- Holds the left cylinder in the top of a hydraulic plate shear.
- Datum: the cylinder's axis and the underside of its flange, which rests on this part.
- The barrel, 360 mm in diameter, reaches 32 mm below the flange; a slimmer gland and the rod follow.
- Six M30 screws come through the flange and reach 60 mm below it. Seen from above they stand at (±122, ±165) and (±210, 0) mm, x to the right and y to the rear.
- Frame plates surround the part: front wall 240 mm before the axis, crown plate 240 mm behind it, housing 297 mm to the left, cheek 263 mm to the right. All are mild steel.
- Load: as the piston pushes down, the cylinder pulls up on its screws with as much as 942 kN, about twice a minute.
- The axis must line up with the beam's guides.
- 60 a year.

Since the cylinder pulls upward, its whole force hangs on the threads in this plate. Each takes 942 / 6 = 157 kN. Over 60 mm of M30 thread that is 157,000 / (π × 30 × 60) = 28 MPa in shear, modest for S235. The plate is 80 mm thick, so the threads can run right through and the screws don't reach the bottom.

It fills the 560 × 480 mm opening and is welded on all four sides. The screws stand only 53 to 87 mm from the nearest welded edge, so the force has a short way into the frame. It crosses the edges only through the welds: with a throat of 10 mm above and 10 mm below, all round, that is 942,000 / (2080 × 20) = 23 MPa on average.

The bore of 360.2 mm leaves 0.1 mm round the barrel and so places the cylinder. The blank is milled from plate. Whatever sets the axis is machined on the welded frame, because welding would pull it out of line.

The model, in FreeCAD:

```python
"""Left cylinder seat."""

import FreeCAD as App
import Part
from FreeCAD import Vector

DOWN = Vector(0, 0, -1)
ORIGIN = Vector(0, 0, 0)
INSIDE = 1410
WALL_Y = -150
WALL_T = 30
WALL_BACK = WALL_Y + WALL_T
CROWN_Y = 360
SADDLE_X, SADDLE_T = 850, 80  # cylinder seats
CYLINDER_X = 1113
CYLINDER_Y = 120
LARGE = (360, 275)
FLANGE_BOLTS = [(x, y) for x in (-122, 122) for y in (-165, 165)] + [(-210, 0), (210, 0)]


def span(ends):
    return ends[1] - ends[0]


def block(xs, ys, zs):
    """A box; each size is (from, to)."""
    ends = [sorted(size) for size in (xs, ys, zs)]
    return Part.makeBox(*map(span, ends), Vector(*[low for low, high in ends]))


def rounds(points, way, diameter, length):
    return [Part.makeCylinder(diameter / 2, length, at, way) for at in points]


def on_face(spots, z):
    return [Vector(x, y, z) for x, y in spots]


side = -1
size = LARGE

seat = block((side * (SADDLE_X - CYLINDER_X), side * (INSIDE - CYLINDER_X)), (WALL_BACK - CYLINDER_Y, CROWN_Y - CYLINDER_Y), (-SADDLE_T, 0))
holes = rounds([ORIGIN], DOWN, size[0] + 0.2, SADDLE_T)
holes += rounds(on_face(FLANGE_BOLTS, 0), DOWN, 30, SADDLE_T)
seat = seat.cut(holes)

result = seat
Part.show(result)
```
